- Job: the plate that a clutch's magnet pulls against a turning rotor, to drive a pulley.
- Datum: friction face, z = 0, on the clutch's axis.
- Rotor below: inner pole out to 52 mm, bonded lining to 75 mm, then the outer pole, flat to 81 mm; all flush and dry, the poles of soft steel. The gap is 0.2 mm when open.
- Ring spring above: 50 x 70 mm, on the plate's back. Three 3 mm rivets hold it on a 60 circle at 23°, 143° and 263°; their heads are 5.3 across and 1.8 high.
- At 83°, 203° and 323° on that circle, screw heads 7.6 across reach 2 mm down from the spring.
- The pulley's hub, 44.5 mm across, dips into the middle.
- Loads: 12 N m, about 1,550 N of pull.
- 1,500 a year.

The plate must carry magnetic flux and rub on soft steel poles. Mild steel S235 does the first. A thin hardened case on the ground face does the second, since soft steel on soft steel would gall.

It is a flat profile, so it is cut from plate. The outside is 80 mm, to cover nearly all of the outer pole, and the 45 mm bore clears the hub by 0.25 mm all round.

Thickness follows from the flux. The inner pole under the plate has 533 mm² (45 to 52 mm). At 4.8 mm thick, the section through the holes and slits on the 60 mm circle still has about 640 mm².

The rivets' lower heads sit in counterbores 2.2 mm deep, 0.4 mm clear of the friction face. Three 8.5 mm holes clear the spring's screw heads as the plate moves. Six slits 2.7 mm wide run in from the rim, with rounded mouths.

The part in FreeCAD (millimetres):

```python
"""Armature. Its hard skin runs on the rotor's soft poles without galling. The shop doesn't nitride, so it is a thin case"""

import math

import FreeCAD as App
import Part
from FreeCAD import Vector

ARMATURE_D, ARMATURE_BORE, ARMATURE_T, ARMATURE_ROUND = 80, 45, 4.8, 0.6
SLITS, SLIT_W, SLIT_ROOT, SLIT_ROUND = 6, 2.7, 29, 1.5
SPRING_CIRCLE, HOLE_START = 60, 23
SLIT_START = HOLE_START + 30
RIVET_ANGLES, SCREW_ANGLES = [HOLE_START + 120 * k for k in range(3)], [HOLE_START + 60 + 120 * k for k in range(3)]
RIVET_HOLE = 3.1
RIVET_SINK = (6, 2.2)
HEAD_HOLE = 8.5


def polar(diameter, angle):
    return Vector(diameter / 2 * math.cos(math.radians(angle)), diameter / 2 * math.sin(math.radians(angle)), 0)


def ring_of(diameter, angles):
    return [polar(diameter, a) for a in angles]


# The disc's seam is turned into the first slit, which removes it
armature = Part.makeCylinder(ARMATURE_D / 2, ARMATURE_T).rotated(Vector(0, 0, 0), Vector(0, 0, 1), SLIT_START)

root_x = SLIT_ROOT + SLIT_W / 2
slit = Part.makeBox(ARMATURE_D / 2 - SLIT_ROOT + SLIT_W, SLIT_W, ARMATURE_T, Vector(root_x, -SLIT_W / 2, 0))
slit = slit.fuse(Part.makeCylinder(SLIT_W / 2, ARMATURE_T, Vector(root_x, 0, 0))).removeSplitter()
armature = armature.cut([
    slit.rotated(Vector(0, 0, 0), Vector(0, 0, 1), SLIT_START + k * 360 / SLITS) for k in range(SLITS)
]).removeSplitter()

mouth_edges = [
    e for e in armature.Edges
    if e.BoundBox.ZLength > ARMATURE_T / 2
    and math.hypot(e.CenterOfMass.x, e.CenterOfMass.y) > ARMATURE_D / 2 - 0.01
]
armature = armature.makeFillet(SLIT_ROUND, mouth_edges)

top_edges = [e for e in armature.Edges if e.CenterOfMass.z > ARMATURE_T - 0.01]
armature = armature.makeFillet(ARMATURE_ROUND, top_edges)

holes = [Part.makeCylinder(ARMATURE_BORE / 2, ARMATURE_T)]
for p in ring_of(SPRING_CIRCLE, SCREW_ANGLES):
    holes.append(Part.makeCylinder(HEAD_HOLE / 2, ARMATURE_T, p))
for p in ring_of(SPRING_CIRCLE, RIVET_ANGLES):
    holes.append(Part.makeCylinder(RIVET_HOLE / 2, ARMATURE_T, p))
    holes.append(Part.makeCylinder(RIVET_SINK[0] / 2, RIVET_SINK[1], p))

result = armature.cut(holes).removeSplitter()
Part.show(result)
```
